The electronics of a roof-mounted fire monitor sit in a shallow metal box that must be closed to IP65 and opened by dealers. Positions are from the middle of the box, x across and y along.

- The box is 48 × 120 mm with 5 mm corner radii.
- Four M3 tapped holes lie at x ±18.5, y ±54.5 mm.
- A 3 mm foam gasket lies in a rebate 2 mm deep, inside a 1 mm rim. It has to be squeezed evenly until the closure meets the rim.
- The main cable, 12 mm thick, enters at x −8, y −4 mm through an M20 × 1.5 gland with a thread 4 mm long. Its wires loop close behind, so nothing may stick in.
- Sun, rain, hose water and tugs on the cable.
- One per monitor, 300 a year.

A flat plate is enough, because the box already holds the gasket and the rim sets its squeeze. The outline, 48 × 120 mm with 5 mm corners, is laser-cut from 6061 sheet and follows the box.

The thickness is 4 mm. This matches the gland's thread, so the gland holds by nearly three turns and does not stand out among the wires. It also keeps the plate stiff over the 109 mm between screws, where the foam pushes it outward.

The four 3.4 mm screw holes are drilled after cutting, and the M20 × 1.5 hole is drilled and tapped. Tumbling takes the sharp edge off the outline. Black powder coat then protects the outside, with the thread masked.

The model, in CadQuery:

```python
"""Control lid."""

import cadquery as cq

CONTROL_SIZE = (48, 120, 26)
CONTROL_CORNER = 5
LID_SCREWS = [(x, y) for x in (-18.5, 18.5) for y in (-54.5, 54.5)]
LID_THICK = 4
MAIN_ENTRY = (-8, -4)
MAIN_HOLE = 20  # tapped right through

result = (
    cq.Workplane("XY")
    .box(*CONTROL_SIZE[:2], LID_THICK, centered=(True, True, False))
    .edges("|Z")
    .fillet(CONTROL_CORNER)
    .faces(">Z")
    .workplane(origin=(0, 0, 0))
    .pushPoints(LID_SCREWS)
    .hole(3.4)
    .faces(">Z")
    .workplane(origin=(0, 0, 0))
    .pushPoints([MAIN_ENTRY])
    .hole(MAIN_HOLE)
)
```
